This part is the tool face of a robot wrist. Its front must follow ISO 9409-1-40-4-M6: 50 mm spigot, 25 mm recess, four M6 and one 6 mm dowel hole on a 40 mm circle.

Behind it is a reducer output. Take that output's face as z = 0. It has a centring recess 20 mm across and 3 mm deep, and eight M3 threads on a 38 mm circle, 6 mm deep. A lip seal for a 50 mm shaft runs round the part from z = 1.5 to 8.5. The fixed cap round the seal ends at z = 9, and the tool face may lie up to z = 20. The cap's front bears an engraved zero line; when the axis stands at zero, a line on this part, opposite the dowel hole, must point to it.

The tool weighs up to 20 kg. Peak torque is 56 N m. Tools are changed often, and spray reaches the front. Quantity: 300 a year.

Two screw patterns have to share almost the same circle. The M6 threads stand at 45° and the dowel hole at 0°, so the eight M3 screws go between them, starting at 22.5°. Their 6 mm counterbores leave about 1.7 mm of metal beside the M6 threads.

The disc is 17 mm thick. The M6 threads are 11.6 mm deep and their drill goes 3 mm further, which leaves a closed floor. The M3 heads seat 8 mm below the tool face.

At about 3.6 kN each, which takes class 12.9, the M3 screws grip with 8 × 3.6 × 0.15 × 19 = 82 N m, above the 56 N m peak. A 2 mm boss of 19.96 mm centres the part in the output.

The piece is round, so it is turned, then drilled and reamed. 42CrMo4 bears repeated tool changes in its threads. Nickel plating protects the outside, where the seal runs.

CAD program (FreeCAD, mm):

```python
"""Tool flange. Here z = 0 is the tool face; the reducer output's face lies at z = -17."""

import math
import FreeCAD as App
import Part
from FreeCAD import Vector


def polar(r, angle):
    return r * math.cos(math.radians(angle)), r * math.sin(math.radians(angle))


def ring(pcd, count, start=0):
    return [polar(pcd / 2, start + 360 * k / count) for k in range(count)]


WRIST = 105
PITCH = {3: 0.5, 4: 0.7, 5: 0.8, 6: 1, 8: 1.25, 10: 1.5, 12: 1.75, 16: 2}
CLEAR = {3: 3.4, 4: 4.5, 5: 5.5, 6: 6.6, 8: 9, 10: 11, 12: 13, 16: 18}
MARK_W = 1.5
SNOUT_X = 61
T_OUT_Z = 27
T_OUTPUT = ring(38, 8, 22.5)
FLANGE_MARK = (Vector(-16, 0, 0), Vector(-25, 0, 0), 0.5)
TOOL_T = WRIST - SNOUT_X - T_OUT_Z
TOOL_FLANGE = [(0, -TOOL_T - 2), (9.98, -TOOL_T - 2, 0.5), (9.98, -TOOL_T), (24.99, -TOOL_T, 1), (24.99, 0, 0.5), (12.5, 0, 0.5), (12.5, -6), (0, -6)]  # ISO 9409-1-40-4-M6
TOOL_SCREWS, TOOL_DOWEL = ring(40, 4, 45), [(20, 0)]


def chamfered(profile):
    """The corners of a turned profile, with its chamfers."""
    points = []
    for a, b, c in zip(profile[-1:] + profile, profile, profile[1:] + profile[:1]):
        corner = Vector(b[0], 0, b[1])
        if len(b) == 2:
            points.append(corner)
        else:
            for p in (a, c):
                along = (Vector(p[0], 0, p[1]) - corner).normalize()
                points.append(corner + along * b[2])
    return points


def turned(profile):
    points = chamfered(profile)
    face = Part.Face(Part.makePolygon(points + points[:1]))
    return face.revolve(Vector(0, 0, 0), Vector(0, 0, 1), 360)


def drill(points, d, depth, tapped=False, sink_d=0, sink=0):
    """Plain, counterbored and tapped holes; a tap's drill goes three pitches deeper."""
    steps = [(d, depth)]
    if sink:
        steps.append((sink_d, sink))
    if tapped:
        steps.append((d - PITCH[d], depth + 3 * PITCH[d]))
    return [Part.makeCylinder(step_d / 2, step_depth, Vector(x, y, 0), Vector(0, 0, -1))
            for step_d, step_depth in steps for x, y in points]


def engrave(a, b, depth):
    """An engraved line."""
    along = (b - a).normalize() * (MARK_W / 2)
    side = Vector(-along.y, along.x, 0)
    outline = Part.Wire([
        Part.LineSegment(a + side, b + side).toShape(),
        Part.Arc(b + side, b + along, b - side).toShape(),
        Part.LineSegment(b - side, a - side).toShape(),
        Part.Arc(a - side, a - along, a + side).toShape(),
    ])
    return Part.Face(outline).extrude(Vector(0, 0, -depth))


cuts = drill(T_OUTPUT, CLEAR[3], TOOL_T, False, 6, 8)
cuts += drill(TOOL_SCREWS, 6, 11.6, True)
cuts += drill(TOOL_DOWEL, 6, 8)
cuts.append(engrave(*FLANGE_MARK))

result = turned(TOOL_FLANGE).cut(cuts)
Part.show(result)
```
